Between a cloth cutter's frame and its rear steering handle sits this part. It mounts under a flat flange with two M5 threads on the midline, 6 and 18 mm ahead of the flange's rear edge. The machine's upright ends 26.5 mm ahead of that edge. The handle has an M8 stud, 14 mm long with its neck, and a 19 mm shoulder that must sit 34 mm behind the edge, on an axis 14 mm below the flange. A spring 3.6 mm thick crosses the midline 10.8 mm below the flange and about 19 mm ahead of the edge; in use it sinks away downwards, comes back to as much as 2 mm above this place before it turns, and needs a free path. The hand pushes forwards with 100 N and bears down with 50 N, about 60 mm behind the shoulder. 2,000 are made a year.

The spring decides the shape: under the flange only a thin tongue fits, while the handle's thread needs a deep block. The bracket is therefore stepped, and milled from 7075-T6 bar 20 mm wide.

The tongue is 6.5 mm thick and clears the spring by 2.5 mm at rest, and by 0.5 mm at the top of its path. Two countersunk M5 screws leave nothing hanging below it. Behind the spring's path the body deepens to 24 mm, with a 6 mm radius in the corner, and takes the M8 thread.

Bearing down is the harder load, and the push bends the tongue the same way. The tongue is weakest at the rear screw hole, where 50 N at 100 mm gives 5,000 N·mm and 100 N at 11 mm another 1,100 N·mm. On about 80 mm³ that makes 76 MPa. The alloy has a large reserve for knocks. The profile is one side view, so a single milling set-up cuts it before drilling.

The model, in FreeCAD:

```python
"""Handle bracket. x runs across, y to the rear, z up; the flange's rear edge is at y = 58, its underside at z = 226."""

import FreeCAD as App
import Part
from FreeCAD import Vector

FLANGE_Z = (226, 232)
HANDLE_Y = 92
HANDLE_Z = 212
BRACKET_SCREWS = (40, 52)

BRACKET_W = 20
BRACKET = [(33, FLANGE_Z[0]), (33, 219.5), (70, 219.5), (76, HANDLE_Z - 10), (HANDLE_Y, HANDLE_Z - 10), (HANDLE_Y, FLANGE_Z[0])]


def cross_edges(shape, corners):
    """The edges along x that run through the given (y, z) corners."""
    middles = [Vector(0, y, z) for y, z in corners]
    return [e for e in shape.Edges if any(e.CenterOfMass.distanceToPoint(m) < 0.01 for m in middles)]


points = [Vector(-BRACKET_W / 2, y, z) for y, z in BRACKET]
profile = Part.Face(Part.makePolygon(points + points[:1]))
bracket = profile.extrude(Vector(BRACKET_W, 0, 0))
bracket = bracket.makeFillet(6, cross_edges(bracket, [BRACKET[2]]))
bracket = bracket.makeFillet(2, cross_edges(bracket, BRACKET[4:]))

# M5 countersunk screws, entered from below
screw_z = BRACKET[1][1]
head_r = (2.24 * 5 + 0.1) / 2
for y in BRACKET_SCREWS:
    start = Vector(0, y, screw_z)
    bracket = bracket.cut(Part.makeCylinder(5.5 / 2, FLANGE_Z[0] - screw_z + 1, start))
    bracket = bracket.cut(Part.makeCone(head_r, 5.5 / 2, head_r - 5.5 / 2, start))

# M8 thread for the handle, out through the sloping face
bracket = bracket.cut(
    Part.makeCylinder(8 / 2, HANDLE_Y - BRACKET[0][0], Vector(0, HANDLE_Y, HANDLE_Z), Vector(0, -1, 0))
)

result = bracket
Part.show(result)
```
